Each drive rocker of a delivery robot swings on a 10 mm pin between two supports, and this is the right-hand one. Taking the pin's axis at the rocker's middle as datum (x right, y rearward, z up), the rocker with its bush flanges reaches to x 18.5, the pin's head or clip bears at x 21.8, and the chassis floor lies at z -54, with M5 screws coming up through it at x 9, y -10 and -110; the opposite support has the room left of x 0. Behind, the chassis floor turns up into a wall that starts at y 6 and ends at z -18 under the rocker; ahead, the wheel's axle crosses at y -94 and swings down to about z -25. On a hard step the pin pulls this support upwards with about 2,100 N, the floor around it is thin sheet that should be stiffened, and 6,000 are needed a year.

The load arrives 54 mm above a thin floor, so I want a tall ear on a long foot. An angle of 3 mm S355, lasered with a single bend, gives both. The wall stands between x 18.8 and 21.8, which leaves the rocker 0.3 mm of play, and the foot turns inwards under the rocker.

The foot is 120 mm long and reaches both screws. Its wall stays 19 mm high along the front and so stiffens the floor, then climbs to the ear, which leaves 7 mm of steel around the pin's hole. The hole is reamed to 10 mm, since two supports must line up on one pin. The pin presses on it with 2,100 / (10 × 3) = 70 MPa.

The upward pull also bends the foot between the screw and the wall, which is why I take S355; this corner must be tested. Pressed-in M5 nuts let the screws go in from below. Zinc protects it.

The model, in FreeCAD:

```python
"""Right cheek."""

import math
import FreeCAD as App
import Part
from FreeCAD import Vector

THICK = 3
SIDES = (-1, 1)
CLINCH_HOLE = {3: 4.2, 4: 5.4, 5: 6.4}
PAN_Z = 30
WING_Z = 97
PAN_TOP = PAN_Z + THICK
ROCKER_H = 20
PIVOT_Z = WING_Z - ROCKER_H / 2
PIVOT_D = 10
FORK_W = 43.6
FORK_SCREW_X = 9
FORK_SCREW_Y = (-10, -110)
X, Y, Z = Vector(1, 0, 0), Vector(0, 1, 0), Vector(0, 0, 1)


def shape(across, up, *corners):
    """A polygon on the plane of across and up; a third number rounds that corner."""
    points = [across * c[0] + up * c[1] for c in corners]
    bends = []
    for i, (p, c) in enumerate(zip(points, corners)):
        if len(c) < 3:
            bends.append((p,))
            continue
        r = c[2]
        a = (points[i - 1] - p).normalize()
        b = (points[(i + 1) % len(points)] - p).normalize()
        half = a.getAngle(b) / 2
        reach = r / math.tan(half)
        middle = p + (a + b).normalize() * (r / math.sin(half) - r)
        bends.append((p + a * reach, middle, p + b * reach))
    edges = []
    for bend, following in zip(bends, bends[1:] + bends[:1]):
        if len(bend) == 3:
            edges.append(Part.Arc(*bend).toShape())
        edges.append(Part.LineSegment(bend[-1], following[0]).toShape())
    return Part.Face(Part.Wire(edges))


def make_right_cheek():
    """One side of a rocker's fork, about the pivot: an angle that stiffens the well's floor, with an ear for the pin."""
    x, floor, (toe, heel) = (FORK_W - THICK) / 2, PAN_TOP - PIVOT_Z, (y - s * 10 for s, y in zip(SIDES, FORK_SCREW_Y))
    rim, eye = floor + 19, 12
    inner, outer = x - THICK / 2, x + THICK / 2

    # The bent sheet, a little longer and higher than the cheek
    section = shape(
        X, Z,
        (1, floor), (outer, floor, 2 * THICK), (outer, eye + 1),
        (inner, eye + 1), (inner, floor + THICK, THICK), (1, floor + THICK),
    )
    sheet = section.translated(Y * (heel - 1)).extrude(Y * (eye - heel + 2))

    # The outline seen from the side
    outline = shape(
        Y, Z,
        (toe, floor - 1), (heel, floor - 1), (heel, rim, 4), (-75, rim, 10),
        (-eye, eye, 8), (eye, eye, 8), (eye, -8, 6), (toe, -22, 6),
    )
    cheek = sheet.common(outline.extrude(X * FORK_W))

    holes = [Part.makeCylinder(PIVOT_D / 2, FORK_W, Vector(0, 0, 0), X)]
    for y in FORK_SCREW_Y:
        holes.append(Part.makeCylinder(CLINCH_HOLE[5] / 2, THICK + 2, Vector(FORK_SCREW_X, y, floor - 1), Z))
    return cheek.cut(holes).removeSplitter()


result = make_right_cheek()
Part.show(result)
```
